- Joins a robot's shoulder bar to its mast.
- Datum: the middle of the face that the bar lies on.
- Bar: aluminium, 25 mm square and 476 mm long, lying level. It has 8.4 mm holes for M8 screws at 38 mm to each side, and 6.2 mm holes for locating dowels at 22 mm. The screws come from behind, through the bar.
- Mast: upright steel tube, 30 mm square with a 2 mm wall, on the other face.
- Moment about the bar's length: 42 N m with a full tray, 183 N m when someone also leans on the tray's front rim (270 N, 522 mm ahead of the bar's axis).
- One person fits the bar, and needs both hands for the screws.
- 200 a year, for indoor use.

The moment has to pass from a bar only 25 mm high into a thin tube. A steel plate, 100 x 60 x 8 mm, spreads it. It is laser-cut and welded to the mast.

The height of 60 mm serves the welds. Two upright runs with a 2 mm throat, the tube's wall, have 2 × 2 × 60² / 6 = 2,400 mm³, so 183 N m gives 76 MPa. A plate only as high as the bar would see 440 MPa, above the steel's yield.

Each wing beyond the mast is twisted by 91.5 N m: 3 × 91,500 / (60 × 8²) = 71 MPa. The 8 mm thickness also gives the M8 threads one diameter of length; each screw pulls 183 / 0.0125 / 2 = 7.3 kN.

The two 6 mm dowel holes let the bar hang in place while its screws go in. They are reamed after welding, because heat would shift them.

The model, in FreeCAD:

```python
"""Mast head. Reamed H7 for its dowels, after welding.
The origin is the middle of the face on the mast; the bar lies on the face at z = 8, along X."""

import FreeCAD as App
import Part
from FreeCAD import Vector

SIDES = (1, -1)  # left, right
BAR_BOLT_X = 38
BAR_DOWEL_X = 22
HEAD_PLATE = (100, 60, 8)
DOWEL_D = 6

length, width, thickness = HEAD_PLATE

head = Part.makeBox(length, width, thickness, Vector(-length / 2, -width / 2, 0))
corners = [e for e in head.Edges if abs(e.BoundBox.ZLength - thickness) < 1e-3]
head = head.makeFillet(5, corners)

holes = []
for side in SIDES:
    holes.append(Part.makeCylinder(8 / 2, thickness + 2, Vector(side * BAR_BOLT_X, 0, -1)))

    x = side * BAR_DOWEL_X
    holes.append(Part.makeCylinder(DOWEL_D / 2, thickness + 2, Vector(x, 0, -1)))
    holes.append(Part.makeCone(DOWEL_D / 2, DOWEL_D / 2 + 0.5, 0.5, Vector(x, 0, thickness - 0.5)))

for hole in holes:
    head = head.cut(hole)

result = head.removeSplitter()
Part.show(result)
```
